- Closes the rear of a wooden drawer that pupils also carry as a tray.
- Datums: its front face, the lower edge of the drawer's sides, and the middle of the width.
- Sides: 120 mm high, inner faces 342.5 mm apart. Each has an upright housing 10.2 mm wide and 3 mm deep, open at both ends.
- Bottom: 4 mm thick, centred about 10 mm above the lower edge. It reaches 4.5 mm behind the front face and needs support there.
- Contents must be held to a height of at least 90 mm above the bottom.
- Load: 5 kg of books sliding against it when the drawer is pushed shut.
- 6,000 a year, in rooms that are dry in winter and damp in summer.

Books sliding back press on the whole width, so the ends need more than glue. The back enters both housings by their full 3 mm, which makes it 348.5 mm long. It is beech, 10 mm thick, with 0.2 mm of play for glue.

It starts level with the sides' lower edge and is 115 mm high, so it ends 5 mm below their top. About 103 mm of that stands above the drawer's bottom, more than the 90 mm asked for.

A groove in the front face holds the bottom's rear edge. It is 4.8 mm high for the 4 mm panel and 5 mm deep, half the thickness, which leaves 0.5 mm behind the panel. Below it 7.6 mm of wood carries the panel. The groove runs from end to end, so after sawing the piece needs only one straight pass on the router.

The part in FreeCAD (millimetres):

```python
"""Drawer back. Its front face is at x = 0, and z = 0 is at mid-height of the sides, 60 mm above their lower edge."""

import FreeCAD as App
import Part
from FreeCAD import Vector

COLUMN_PITCH = 390
WALL_T, PROUD = 18, 2  # the cabinet's ends and partitions, and how far its front uprights stand proud of them inside
SIDE_GAP = 0.75
SIDE_H = 120
SIDE_T = 12
TAILS = 5
TAIL_PITCH = 25
DRAWER_BACK_H = 115
DRAWER_BACK_T = 10
DRAWER_HOUSING = 3
GROOVE_W = 4.8
GROOVE_DEPTH = 5
MIDDLE_T = WALL_T + 2 * PROUD
FRONT_W = COLUMN_PITCH - MIDDLE_T - 2 * SIDE_GAP
TRAY_W = FRONT_W - 2 * SIDE_T
GROOVE_Z = -(TAILS - 1) / 2 * TAIL_PITCH  # level with the lowest dovetail between the sides and the drawer's front

groove = Part.makeBox(
    GROOVE_DEPTH, FRONT_W, GROOVE_W, Vector(-GROOVE_DEPTH, -FRONT_W / 2, GROOVE_Z - GROOVE_W / 2)
)

back_w = TRAY_W + 2 * DRAWER_HOUSING
back = Part.makeBox(
    DRAWER_BACK_T, back_w, DRAWER_BACK_H, Vector(-DRAWER_BACK_T, -back_w / 2, -SIDE_H / 2)
).cut(groove)

result = back
Part.show(result)
```
